When a robot arm overruns its shoulder travel, a tooth-like stop on the turning hub must strike a steel sleeve that folds and is then replaced. The stop itself must survive. Design that stop; one serves each direction.

Measured from the shoulder axis:
- It is welded to a drum of 280 mm outside diameter and 9.5 mm wall, with a 35 mm thick disc inside it.
- The sleeve's flat end is 38 mm across and centred at a radius of 207. It pushes square to the radius with 100 kN. The other direction has a 30 mm sleeve at the same radius with 50 kN.
- Fixed structure begins at a radius of 234.
- Stress at most 200 MPa, so that it can be hit again.
- 240 a year, exposed to dust and knocks.

This is a short cantilever with 100 kN at 67 mm from the drum. Plasma-cut S355, 38.1 mm thick, matches the larger sleeve's width, so the whole sleeve end bears on it.

The striking face is radial, from 180 to 226 mm, which covers the sleeve's 188 to 226 and passes the fixed structure by about 7 mm at its rear corner. Below 180 the front edge slopes forward into a toe, and the back edge slopes to a heel, so the depth grows with the moment. The foot is cut to the drum's curve.

The worst section is at a radius of 180, where the dog is 48.7 mm deep: 100 kN × 27 mm / (38.1 × 48.7² / 6) = 179 MPa. At the drum it is about 86 mm deep and sees about 143 MPa.

The weaker direction gets the same piece, which saves a second part for the welder to mix up.

The model, in FreeCAD:

```python
"""Shoulder dog."""

from math import cos, radians, sin

import FreeCAD as App
import Part
from FreeCAD import Vector

T38 = 38.1


def polar(r, angle):
    return r * cos(radians(angle)), r * sin(radians(angle))


SHOULDER_STOP = dict(dog_top=226, dog_toe=(180, -16), dog_back=(200, 46), dog_heel=24)
HUB_D = 280


def buttress(outline, drum, thickness):
    points = [Vector(x, y, 0) for x, y in outline]
    profile = Part.Face(Part.makePolygon(points + points[:1]))
    block = profile.extrude(Vector(0, 0, thickness))
    bore = Part.makeCylinder(drum / 2, thickness)
    # Keep the cylinder's seam on the far side of the hub
    bore.rotate(Vector(0, 0, 0), Vector(0, 0, 1), 180)
    return block.cut(bore)


s, (toe_r, toe), foot = SHOULDER_STOP, SHOULDER_STOP["dog_toe"], HUB_D / 2 - 2

result = buttress(
    [
        polar(foot, toe),
        (toe_r, 0),
        (s["dog_top"], 0),
        (s["dog_top"], s["dog_back"][1] / 2),
        s["dog_back"],
        polar(foot, s["dog_heel"]),
    ],
    HUB_D,
    T38,
)
Part.show(result)
```
